- Cylinder and jaw guide of a three-jaw air gripper; 3,000 a year. Heights from the mounting face.
- Host: 34 mm spigot for a 34 H9 recess, 2 mm deep; M5 from below or M4 from above at 30/150/270°, radius 22; 3 mm dowels at 90° and 210°, same radius.
- Cap: 33.95 mm, heights 3.5–7, 1.5 mm O-ring, on a DIN 472 34 × 1.5 ring.
- Piston: 31.9 mm, heights 7.4–15.8, 2 mm O-ring in a groove at 12.3–14.9, rises 5.5; its 17 mm well, floor at 11.9, must stop it.
- Stem: 9.92 mm, 1.9 mm O-ring, 1,200 N sideways on its guide.
- Jaws at 90/210/330°: neck 7.98, foot 13.4 × 6.42, underside 27.94.
- Cam: three 9.6 mm arms to radius 10.5, sweeping 26–36.7.
- Cover: 26 mm, heights 37–38.5; M2 × 5 screws at 30/150/270°, radius 9.7.
- Two M5 fittings, 8 mm hexagon, near 270°; four 6.2 mm slide-in magnetic switches.
- Air 0.6 MPa; dry, dusty; under 60 mm across.

Four switch grooves with undercut lips run the full height, so I put them in an extruded 6061-T6 section and saw slices. Aluminium also lets the switches see a magnet. Turning, milling and hard anodising do the rest.

At 52 mm across, 1.5 mm of wall stays outside the M5 threads. The 32 mm bore ends at a wall 21.7 mm up. A 16 mm boss hangs from it to 17.4 mm, where the piston's well floor lands after 5.5 mm. The boss holds the rod seal low down and leaves a 4.2 mm land above it: 1,200 N over 10 × 4.2 mm is 29 MPa.

The T-slots are 8.06 and 13.6 mm wide, which leaves running play after coating. The cap's O-ring is squeezed at the mouth and again past the ring groove, so both edges get a 20 degree lead-in. The air passages, 1.5 mm across, open at the chamber ends, clear of the piston seal.

The part in CadQuery (millimetres):

```python
"""Body."""

import math
import cadquery as cq

M2 = (2, 0.4, 1.6)
M5 = (5, 0.8, 4.2)
DRILL_POINT = 140
EDGE = 0.3  # usual edge break and lead-in
BODY_D, BODY_H = 52, 38.5
BODY_R = BODY_D / 2
RIM_W, RIM_H = 2.1, 1.1  # shallow chamfer round the top
BASE_EDGE = 0.2
FLOOR_FILLET = 0.2  # round the floors of the bolt recesses and the ports' spot faces
JAW_ANGLES = (90, 210, 330)
BOLT_ANGLES = (30, 150, 270)
BOLT_R = 22  # the 44 mm circle of this bore size's adapter plates
MOUNT_HOLE_D, MOUNT_MOUTH_D, RECESS_W = 4.5, 5.3, 8  # ISO 273 medium hole and DIN 974 counterbore for M4
MOUNT_THREAD_L = 10  # drill this length 4.3, a core within M5 6H that still passes M4; the 4.5 hole is for above it
RECESS_DEPTH = 8.8
RECESS_Z = BODY_H - RECESS_DEPTH
RECESS_FLARE_R = 25.4  # the recess's upright edges are broken from here outward
PIN_D, PIN_DEPTH, PIN_R, PIN_SLOT_L = 3, 3, BOLT_R, 4  # hole and slot, H9, for ISO 2338 dowels
PIN_DRILL_D, PIN_DRILL_DEPTH = 2.8, 3.6
PIN_ANGLE, PIN_SLOT_ANGLE = JAW_ANGLES[:2]
GROOVE_W, GROOVE_MOUTH_W, GROOVE_FLOOR_R, GROOVE_LIP_R = 6.4, 5, 20, 24.3  # for 6.2 mm solid-state switches, D-Y59 pattern
GROOVE_FLARE_R, GROOVE_FILLET = 25.6, 0.25
GROOVE_SPREAD = 21.5  # leaves a wall of 0.86 beside the recess
GROOVE_ANGLES = [a + side * GROOVE_SPREAD for a in BOLT_ANGLES[:2] for side in (-1, 1)]
PORT_SPREAD, PORT_FACE_R = 22, 25
PORT_FACE_D, PORT_MOUTH_D = 10, 5.3  # for M5 x 0.8 air fittings with an 8 mm hexagon and their own gasket
PORT_THREAD_L, PORT_DEPTH = 5, 6.4
PASSAGE_D, PASSAGE_OFFSET, PASSAGE_DEPTH = 1.5, 0.5, 9.8  # each opens at the very end of its chamber
OPEN_PORT = (BOLT_ANGLES[2] + PORT_SPREAD, 7, PASSAGE_OFFSET)  # angle, height, rise of the passage
CLOSE_PORT = (BOLT_ANGLES[2] - PORT_SPREAD, 21.5, 0)
JAW_W = 7.98
SLIDE_PLAY = 0.08  # the coats take 0.03; ground jaws are graded and paired with their coated slots to 0.03 to 0.05
SLOT_W, SLOT_FOOT_W, SLOT_FOOT_H, SLOT_Z = JAW_W + SLIDE_PLAY, 13.6, 6.5, 27.9
LIP_CHAMFER = 0.5
COVER_SEAT_D = 26.2
COVER_T = 1.5
COVER_Z = BODY_H - COVER_T
SCREW_R = 9.7
SCREW_THREAD_L = 4.4
SCREW_DRILL_L = 5.6
BORE_D, STEM_BORE_D = 32, 10
SEAT_D, SPIGOT_DEPTH = 34.05, 2  # locating recess, 34 H9 once anodised, which runs on as the cap's seat
RING_T, RING_GROOVE_D, RING_GROOVE_W = 1.5, 35.7, 1.6  # DIN 472 34 x 1.5
AIR_GAP = 0.4  # stays between the piston's faces and the chambers' ends
CAP_T = 3.5
CAP_PLAY = 0.2  # under the shoulder, so that the ring always enters its groove; the air holds the cap on the ring
CAP_Z = SPIGOT_DEPTH + RING_T
SEAT_LEAD_ANGLE, SEAT_LEAD_H, SEAT_LEAD_FILLET = 20, 1, 0.3  # ISO 3601-2 lead-in for the cap seal, both edges rounded
SEAT_LEAD_W = SEAT_LEAD_H * math.tan(math.radians(SEAT_LEAD_ANGLE))
SEAT_LEAD_LEVELS = (0, SPIGOT_DEPTH + RING_GROOVE_W)  # the seal is squeezed at the mouth, and again behind the ring's groove
SHOULDER_Z = CAP_Z + CAP_T + CAP_PLAY
LEAD_W, LEAD_H = 0.5, 1.4  # lead-in for the piston seal
LAND = 0.9
MAGNET_GROOVE_W = 3.1
SEAL_GROOVE_W = 2.6
SEAL_GROOVE_Z = 2 * LAND + MAGNET_GROOVE_W
PISTON_H = SEAL_GROOVE_Z + SEAL_GROOVE_W + LAND
PISTON_STROKE = 5.5
PISTON_Z = CAP_Z + CAP_T + AIR_GAP
WELL_FLOOR = 4.5
WALL_Z = PISTON_Z + PISTON_H + PISTON_STROKE + AIR_GAP
GUIDE_D, GUIDE_LIP, GUIDE_LAND, GUIDE_CHAMFER = 16, 1, 4.2, 0.5
GUIDE_Z = PISTON_Z + WELL_FLOOR + PISTON_STROKE
ROD_GROOVE_D = 13.2
ROD_GROOVE_W = 2.5
ROD_GROOVE_Z = GUIDE_Z + GUIDE_LIP
POCKET_Z = ROD_GROOVE_Z + ROD_GROOVE_W + GUIDE_LAND + GUIDE_CHAMFER
POCKET_D, LOBE_W, LOBE_R, LOBE_FILLET = 16, 10.4, 11.2, 2.7  # room for the cam


def polar(r, angle, z=0):
    return (r * math.cos(math.radians(angle)), r * math.sin(math.radians(angle)), z)


def both_sides(half):
    """A counter-clockwise outline from its half on the +y side, given from the inside outward."""
    return [(x, -y) for x, y in half] + half[::-1]


def turned(points):
    """The solid of a closed outline in x and z, turned about the z axis."""
    return cq.Workplane("XZ").polyline(points).close().revolve(360, (0, 0, 0), (0, 1, 0))


def cut_round(body, tool, angles):
    """The body less the tool at each of the angles about the z axis."""
    for angle in angles:
        body = body.cut(tool.rotate((0, 0, 0), (0, 0, 1), angle))
    return body


def blind_hole(d, depth, drill_d, drill_depth, mouth_d):
    """The room of a tapped or reamed hole below z = 0, with its chamfer and the drill's point."""
    point = drill_d / 2 / math.tan(math.radians(DRILL_POINT / 2))
    return turned([(0, 0), (0, -drill_depth - point), (drill_d / 2, -drill_depth), (drill_d / 2, -depth),
                   (d / 2, -depth), (d / 2, (d - mouth_d) / 2), (mouth_d / 2, 0)])


# Lipped sensor groove
lip, flare = (GROOVE_W - GROOVE_MOUTH_W) / 2, 2
outline = both_sides([(GROOVE_FLOOR_R, GROOVE_W / 2), (GROOVE_LIP_R, GROOVE_W / 2),
                      (GROOVE_LIP_R + lip / 3, GROOVE_MOUTH_W / 2), (GROOVE_FLARE_R, GROOVE_MOUTH_W / 2),
                      (GROOVE_FLARE_R + flare, GROOVE_MOUTH_W / 2 + flare)])
profile = cq.Sketch().polygon(outline + outline[:1]).vertices().fillet(GROOVE_FILLET)
sensor_groove = cq.Workplane("XY").placeSketch(profile).extrude(BODY_H)

roof = SLOT_Z + SLOT_FOOT_H
tee = [(SLOT_FOOT_W / 2, SLOT_Z), (SLOT_FOOT_W / 2, roof), (SLOT_W / 2 + LIP_CHAMFER, roof),
       (SLOT_W / 2, roof + LIP_CHAMFER), (SLOT_W / 2, BODY_H)]
t_slot = (
    cq.Workplane("YZ")
    .polyline(tee + [(-y, z) for y, z in tee[::-1]])
    .close()
    .extrude(BODY_R + 1)
)

half = RECESS_W / 2
recess = (
    cq.Workplane("XY", origin=(0, 0, RECESS_Z))
    .polyline(both_sides([(BOLT_R, half), (RECESS_FLARE_R, half), (RECESS_FLARE_R + 2, half + 2)]))
    .threePointArc((BOLT_R - half, 0), (BOLT_R, -half))
    .close()
    .extrude(RECESS_DEPTH)
    .faces("<Z")
    .edges()
    .fillet(FLOOR_FILLET)
)

# Port: goes in along +z from its spot face
profile = (
    cq.Sketch()
    .polygon([(0, -2), (PORT_FACE_D / 2, -2), (PORT_FACE_D / 2, 0), (PORT_MOUTH_D / 2, 0),
              (M5[0] / 2, (PORT_MOUTH_D - M5[0]) / 2), (M5[0] / 2, PORT_THREAD_L), (M5[2] / 2, PORT_THREAD_L),
              (M5[2] / 2, PORT_DEPTH), (0, PORT_DEPTH), (0, -2)])
    .vertices(cq.selectors.NearestToPointSelector((PORT_FACE_D / 2, 0, 0)))
    .fillet(FLOOR_FILLET)
)
port = cq.Workplane("XZ").placeSketch(profile).revolve(360, (0, 0, 0), (0, 1, 0))

# Seal lead-in: narrows along +z to the cap's seat
seat, groove = SEAT_D / 2, RING_GROOVE_D / 2
profile = (
    cq.Sketch()
    .polygon([(0, -1), (groove, -1), (groove, 0), (seat + SEAT_LEAD_W, 0), (seat, SEAT_LEAD_H),
              (seat, SPIGOT_DEPTH), (0, SPIGOT_DEPTH), (0, -1)])
    .vertices(cq.selectors.BoxSelector((seat - 0.05, -0.05, -1), (seat + SEAT_LEAD_W + 0.05, SEAT_LEAD_H + 0.05, 1)))
    .fillet(SEAT_LEAD_FILLET)
)
seal_lead = cq.Workplane("XZ").placeSketch(profile).revolve(360, (0, 0, 0), (0, 1, 0))

# Body with the chamfers of rim and base
body = turned([(0, 0), (BODY_R - BASE_EDGE, 0), (BODY_R, BASE_EDGE), (BODY_R, BODY_H - RIM_H),
               (BODY_R - RIM_W, BODY_H), (0, BODY_H)])
body = cut_round(body, sensor_groove, GROOVE_ANGLES)

# Cap seat, cylinder, stem guide, cam pocket and cover seat
stem = STEM_BORE_D / 2
body = body.cut(turned([
    (0, 0), (SEAT_D / 2, 0), (SEAT_D / 2, SHOULDER_Z),
    (BORE_D / 2 + LEAD_W, SHOULDER_Z), (BORE_D / 2, SHOULDER_Z + LEAD_H), (BORE_D / 2, WALL_Z),
    (GUIDE_D / 2, WALL_Z), (GUIDE_D / 2, GUIDE_Z), (stem + EDGE, GUIDE_Z), (stem, GUIDE_Z + EDGE),
    (stem, POCKET_Z - GUIDE_CHAMFER), (stem + GUIDE_CHAMFER, POCKET_Z),
    (POCKET_D / 2, POCKET_Z), (POCKET_D / 2, COVER_Z), (COVER_SEAT_D / 2, COVER_Z),
    (COVER_SEAT_D / 2, BODY_H), (0, BODY_H),
]))
body = body.cut(cq.Workplane("XY", origin=(0, 0, SPIGOT_DEPTH)).circle(RING_GROOVE_D / 2).extrude(RING_GROOVE_W))
for z in SEAT_LEAD_LEVELS:
    body = body.cut(seal_lead.translate((0, 0, z)))
body = body.cut(cq.Workplane("XY", origin=(0, 0, ROD_GROOVE_Z)).circle(ROD_GROOVE_D / 2).extrude(ROD_GROOVE_W))

# Jaw guides, and room for the cam's arms
body = cut_round(body, t_slot, JAW_ANGLES)
lobe = (
    cq.Workplane("XY", origin=(0, 0, POCKET_Z))
    .box(LOBE_R, LOBE_W, BODY_H - POCKET_Z, centered=(False, True, False))
    .edges("|Z")
    .fillet(LOBE_FILLET)
)
body = cut_round(body, lobe, JAW_ANGLES)

# Bolt recesses and mounting holes
body = cut_round(body, recess, BOLT_ANGLES)
bolt_points = [polar(BOLT_R, a) for a in BOLT_ANGLES]
body = (
    body.copyWorkplane(cq.Workplane("XY", origin=(0, 0, RECESS_Z)))
    .pushPoints(bolt_points)
    .cskHole(MOUNT_HOLE_D, MOUNT_MOUTH_D, 90, RECESS_Z)
)
body = body.cut(cq.Workplane("XY").pushPoints(bolt_points).circle(M5[0] / 2).extrude(MOUNT_THREAD_L))

# Cover screws
screw_hole = blind_hole(M2[0], SCREW_THREAD_L, M2[2], SCREW_DRILL_L, M2[0] + EDGE)
for a in BOLT_ANGLES:
    body = body.cut(screw_hole.translate(polar(SCREW_R, a, COVER_Z)))

# Dowel hole and dowel slot in the base
pin_hole = blind_hole(PIN_D, PIN_DEPTH, PIN_DRILL_D, PIN_DRILL_DEPTH, PIN_D + 2 * EDGE)
body = body.cut(pin_hole.rotate((0, 0, 0), (1, 0, 0), 180).translate(polar(PIN_R, PIN_ANGLE)))
pin_slot = cq.Workplane("XY").center(PIN_R, 0).slot2D(PIN_SLOT_L, PIN_D).extrude(PIN_DEPTH)
body = cut_round(body, pin_slot, [PIN_SLOT_ANGLE])

# Air ports
for angle, z, rise in (OPEN_PORT, CLOSE_PORT):
    face = cq.Plane(origin=polar(PORT_FACE_R, angle, z), xDir=(0, 0, 1), normal=polar(-1, angle))
    body = body.cut(cq.Workplane(obj=port.val().moved(face.location)))
    body = body.cut(cq.Workplane(face).center(rise, 0).circle(PASSAGE_D / 2).extrude(PASSAGE_DEPTH))

result = body
```
